- First pinion of a micro servo, fixed on the motor's shaft.
- Datum: its underside, mm. The shaft is Ø1.0 and ends at 1.5; the motor's front boss ends at −0.3.
- It drives a wheel whose axis is 5.15 away: 27 teeth, module 0.3, 20°, shift −0.33, tip Ø8.5, face from 0.65 to 1.35. Reduction 27:7.
- It turns in a Ø3.3 room whose roof is at 1.65, and the motor is inserted with the pinion already on.
- Torque 4.2 mN m at stall; up to 16,700 rpm, greased.
- 4,000 a year. Bores under 3 mm cannot be ground.

At stall the tooth force is only 4.2 mN m / 0.987 mm = 4.26 N, so hardened steel is not needed. Brass C360 can be turned, reamed and hobbed to finished size with no heat treatment to move the bore.

Seven teeth at 20° are badly undercut as standard. A profile shift of +0.5 leaves only a little of that. The tip is Ø2.92, so the pinion passes through the Ø3.3 room with 0.19 all round.

The bore is 0.99, a press of 0.01 on the shaft. That is little, but a reamed bore can come out up to 0.004 larger and still grip. The wall under the tooth roots is 0.33 past the lead-in, which argues against a heavier press.

The length is 1.5, flush with the shaft's tip. It covers the wheel's face with room at both ends and gives the press more length than the 0.7 mesh alone would.

The part in build123d (millimetres):

```python
"""Motor pinion."""

from collections import namedtuple
from math import acos, cos, pi, radians, sin, tan
from build123d import *

LEAD_IN, LEAD_ANGLE = 0.3, 30
FLARE = LEAD_IN * tan(radians(LEAD_ANGLE))  # by which the cone at the bore's mouth widens its radius
MODULE = 0.3
Gear = namedtuple("Gear", "teeth shift angle tip_d thinning z width")
MOTOR_PINION = Gear(7, 0.5, 20, 2.92, 0.01, 19.5, 1.5)
ROOT_ROUND, TOOTH_CHAMFER = 0.3 * MODULE, 0.1  # height of the round root; chamfer on the pinions' tooth ends
STUB_GRIP, STUB_TAPER = 0.08, 0.08  # only for pinions with a stub that carries a wheel; this one has none
PINION_GRIP = 0.01  # of the motor pinion on its shaft, the least that outlasts the scatter of a reamed bore
MOTOR_SHAFT_D = 1.0
ON_FLOOR = (Align.CENTER, Align.CENTER, Align.MIN)


def polar(r, angle):
    return (r * cos(angle), r * sin(angle))


def root_d(gear):
    return MODULE * (gear.teeth - 2.5 + 2 * gear.shift)


def gear_outline(gear):
    """Involute teeth with round roots, the first one on +X."""
    alpha, pitch = radians(gear.angle), 2 * pi / gear.teeth
    base, root, tip = MODULE * gear.teeth / 2 * cos(alpha), root_d(gear) / 2, gear.tip_d / 2
    thickness = MODULE * (pi / 2 + 2 * gear.shift * tan(alpha)) - gear.thinning
    heel = root + ROOT_ROUND
    foot = base if base > heel + 0.02 else heel

    def half(r):
        """Half the angle that a tooth takes up at that radius."""
        roll = acos(min(base / r, 1))
        return thickness / (MODULE * gear.teeth) + tan(alpha) - alpha - tan(roll) + roll

    edges = []
    for middle in (k * pitch for k in range(gear.teeth)):
        for side in (-1, 1):
            edges.append(Edge.make_three_point_arc(*[polar(r, middle + side * half(r)) for r in (foot, (foot + tip) / 2, tip)]))
            if foot > heel:
                edges.append(Edge.make_line(*[polar(r, middle + side * half(foot)) for r in (heel, foot)]))
        edges.append(Edge.make_three_point_arc(*[polar(tip, middle + side * half(tip)) for side in (-1, 0, 1)]))
        edges.append(Edge.make_three_point_arc(*[polar(r, middle + a) for r, a in ((heel, half(foot)), (root, pitch / 2), (heel, pitch - half(foot)))]))
    with BuildSketch(mode=Mode.PRIVATE) as outline:
        make_face(edges)
    return outline.sketch


def half_section(profile):
    """The half section (radius, height) of a round piece."""
    with BuildSketch(Plane.XZ, mode=Mode.PRIVATE) as section:
        Polygon(*profile, align=None)
    return section.sketch


def lead_in(d, x, z, way):
    """The cone at the mouth of a round seat that runs from height z up (1) or down (-1)."""
    with BuildPart(mode=Mode.PRIVATE) as cone:
        with Locations(Plane((x, 0, z), z_dir=(0, 0, way))):
            Cone(d / 2 + FLARE, d / 2 - FLARE, 2 * LEAD_IN, align=ON_FLOOR)
    return cone.part


def pinion_profile(gear, stub=None):
    """The turned blank's outside, as (radius, height) from the underside up."""
    tip, top = gear.tip_d / 2, gear.width
    toothed_end = [(tip, top - TOOTH_CHAMFER), (tip - TOOTH_CHAMFER, top)]
    if not stub:
        return [(tip - TOOTH_CHAMFER, 0), (tip, TOOTH_CHAMFER), *toothed_end]
    seat = (stub.bore + STUB_GRIP) / 2
    profile = [(seat - STUB_TAPER, 0), (seat, LEAD_IN), (seat, stub.length), (tip, stub.length), *toothed_end]
    return [(r, top - z) for r, z in reversed(profile)] if stub.on_top else profile


gear = MOTOR_PINION
bore_d = MOTOR_SHAFT_D - PINION_GRIP
stub = None

with BuildPart() as piece:
    revolve(half_section([(0, 0), *pinion_profile(gear, stub), (0, gear.width)]), Axis.Z)
    extrude(gear_outline(gear._replace(tip_d=gear.tip_d + 0.02)), gear.width, mode=Mode.INTERSECT)
    Hole(bore_d / 2)
    add(lead_in(bore_d, 0, 0, 1), mode=Mode.SUBTRACT)

result = piece.part
```
